Turning a knob on an espresso machine moves this part in and out of the steam valve. Distances are from the back of the front panel, forwards positive. The valve body has an M10 x 1.5 thread from -8 to +10, a 7.5 mm bore from -12.4 to a floor at -36, and a side outlet between -34.4 and -25.6. A gland nut with a 6.2 mm hole has its inner face at +13 and must stop the opening. The knob sits on a 6 mm shaft between 18 and 28 and drives a flat, 5 mm across. At the inner end a plastic cone, 5.54 mm in diameter, is pressed in 4 mm deep and stands out 2 mm. The valve must lift at least 1.5 mm within two turns and seal steam at 140 °C. A hard 1 Nm on the knob presses the cone down with up to 840 N. We need 4,000 a year.

Steam, a thread and daily turning lead me to stainless steel 303, turned from bar in one piece, 63 mm long.

The M10 collar runs from -5.5 to 10.75 when shut. The gland nut is then 2.25 mm away, so the valve opens that far in one and a half turns and stops. About 13 mm of thread stays engaged when it is open.

Two grooves at -21 and -16.5 hold 5 x 1.5 mm O-rings, squeezed by 17% in the bore. The inner ring stays clear of the steam outlet when shut, and the outer one stays in the bore when open. The groove roots, 5 mm in diameter, are the weakest section: 840 N gives 43 MPa.

A 5.5 mm cup, 4 mm deep, grips the cone and backs its whole end. The spindle's own end face stays 1 mm off the valve's floor, so the cone always closes first. An 11 mm flat at the front takes the knob's torque.

CAD program (CadQuery, mm):

```python
"""Spindle."""

import cadquery as cq

SHEET = 1
M10 = (10, 1.5, 8.5)
VALVE_BORE = 7.5
GLAND_DEPTH = 12
SPINDLE_D, SPINDLE_FLAT, SPINDLE_END, SPINDLE_RINGS, STEAM_TURN = 6, 5, 28, (-21, -16.5), 540
SPINDLE_TIP, SPINDLE_LAND, COLLAR_FOOT, FLAT_L, RING_GROOVE, SPINDLE_ROOT = -35, -23.5, -5.5, 11, 2, 5
COLLAR_TOP = SHEET + GLAND_DEPTH - M10[1] * STEAM_TURN / 360
SHANK_D = 5.5
SHANK_L = 4


def groove(radius, width, z0, z1):
    return (
        cq.Workplane("XY", origin=(0, 0, z0))
        .circle(radius + width / 2)
        .circle(radius - width / 2)
        .extrude(z1 - z0)
    )


tip, nose, land, crest = SPINDLE_TIP, VALVE_BORE / 2 - 0.2, VALVE_BORE / 2 - 0.05, M10[0] / 2
spindle = (
    cq.Workplane("XZ")
    .polyline([
        (0, tip), (nose, tip), (nose, SPINDLE_LAND - 1), (land, SPINDLE_LAND), (land, COLLAR_FOOT),
        (crest - 1, COLLAR_FOOT), (crest, COLLAR_FOOT + 0.5), (crest, COLLAR_TOP - 0.5), (crest - 1, COLLAR_TOP),
        (SPINDLE_D / 2, COLLAR_TOP), (SPINDLE_D / 2, SPINDLE_END - 0.5), (SPINDLE_D / 2 - 0.5, SPINDLE_END), (0, SPINDLE_END),
    ])
    .close()
    .revolve(360, (0, 0, 0), (0, 1, 0))
)
for z in SPINDLE_RINGS:
    spindle = spindle.cut(groove(SPINDLE_ROOT / 2 + 1, 2, z - RING_GROOVE / 2, z + RING_GROOVE / 2))
spindle = spindle.faces("<Z").workplane(origin=(0, 0, tip)).hole(SHANK_D, SHANK_L)

# flat for the knob
flat = cq.Workplane("XY", origin=(0, SPINDLE_D / 2 - SPINDLE_FLAT, SPINDLE_END - FLAT_L)).box(
    8, 4, FLAT_L, centered=(True, False, False)
).translate((0, -4, 0))
spindle = spindle.cut(flat)

result = spindle
```
